Two gearmotors in a crawler's drive each carry a spur gear on a long shaft, and their gearheads shouldn't take all of the teeth's side load. Design the support for the shafts' outer ends.

Take x from the motor plate's gear face, y and z from midway between the two line shafts. The motor shafts, 8 mm thick, are at y ±21.9, z -15.6 and end at x 22.3; each gets a 688 bearing (16 x 5). The motors' own faces are at x -7. The gears are 21 mm across the tips, with teeth from x 8 to 16 and hubs to x 17. They mesh with equal gears at y ±11, z 0, whose 8 mm shafts run on past you. Each motor gives 4.5 N m at a pitch radius of 9.5 mm.

The plate offers an M5 thread at y 0, z -21 and 3 mm dowels at y ±7, z -25. The floor is at z -29.5, the walls at y ±36. It is dry and greasy inside. 150 a year.

The tooth load is 4.5/0.0095 = 474 N, or 504 N with the 20° pressure angle. The teeth's middle is at x 12 and the new bearing's at 19.8, so the bearing takes 19/26.8 of it, about 360 N.

The only free way to the plate is between the four gears. I stand the cover on one post there, 20 mm wide and 16.5 high. It clears the motor gears by 1.4 mm and the upper gears by 2. One M5 screw through the post clamps it, and two dowels set the bearings in line with the motors.

Post and cover are milled from one piece of aluminium. The cover is 7 mm thick: 5 for the bearing, pressed in from the gear side, and a 2 mm shoulder with a 13 mm hole. Its inner face is at x 17.3, 0.3 from the gears' hubs. The top edge stays 1 mm under the line shafts.

The part in FreeCAD (millimetres):

```python
"""Gear cover. Carries the outer ends of both motor shafts; its post stands on the motor plate, between the gears.
Here x counts from the motors' faces, so the plate's gear face is at x = 7."""

import math

import FreeCAD as App
import Part
from FreeCAD import Vector

MOUTH = 0.3
PRESS = 0.015
SHAFT_Y = 11
SPUR_M = 1
SPUR_Z = 19
SPUR_L = 17
MOTOR_ANGLE = 35
MOTOR_Y = SHAFT_Y + SPUR_M * SPUR_Z * math.sin(math.radians(MOTOR_ANGLE))
MOTOR_Z = -SPUR_M * SPUR_Z * math.cos(math.radians(MOTOR_ANGLE))
PLATE_T = 7
SHOULDER_D = 13
POST_HALF, POST_Z, POST_SCREW, POST_DOWELS, GEAR_COVER_R = 10, (-29, -12.5), (0, -21), [(-7, -25), (7, -25)], 10.5
B688 = (8, 16, 5)
CLEAR = {2: 2.4, 2.5: 2.9, 3: 3.4, 4: 4.5, 5: 5.5}


def oblong(y, z, x, length, r):
    """A block from y[0] to y[1] and from z[0] to z[1], standing on x, with corners of radius r."""
    box = Part.makeBox(length, y[1] - y[0], z[1] - z[0], Vector(x, y[0], z[0]))
    return box.makeFillet(r, [e for e in box.Edges if e.BoundBox.XLength > length / 2])


def both(half):
    return -half, half


def bored(x, points, d, depth):
    """A bore at each (y, z), from x towards +x."""
    return [Part.makeCylinder(d / 2, depth, Vector(x, y, z), Vector(1, 0, 0)) for y, z in points]


def reamed(x, points, d, depth):
    """Seats with a lead-in at the mouth."""
    mouths = [Part.makeCone(d / 2 + MOUTH, d / 2, MOUTH, Vector(x, y, z), Vector(1, 0, 0)) for y, z in points]
    return bored(x, points, d, depth) + mouths


MOTORS = [(-MOTOR_Y, MOTOR_Z), (MOTOR_Y, MOTOR_Z)]
GEAR_COVER_X = PLATE_T + SPUR_L + 0.3

half, top, post = MOTOR_Y + GEAR_COVER_R, MOTOR_Z + GEAR_COVER_R, GEAR_COVER_X - PLATE_T
p = oblong(both(half), (POST_Z[0], top), GEAR_COVER_X, PLATE_T, GEAR_COVER_R)
p = p.fuse(oblong(both(POST_HALF), POST_Z, PLATE_T, post, 1)).removeSplitter()
for tool in (
    bored(GEAR_COVER_X, MOTORS, SHOULDER_D, PLATE_T)
    + reamed(GEAR_COVER_X, MOTORS, B688[1] - PRESS, B688[2])
    + bored(PLATE_T, [POST_SCREW], CLEAR[5], post + PLATE_T)
    + reamed(PLATE_T, POST_DOWELS, 3.02, post + PLATE_T)
):
    p = p.cut(tool)

result = p.removeSplitter()
Part.show(result)
```
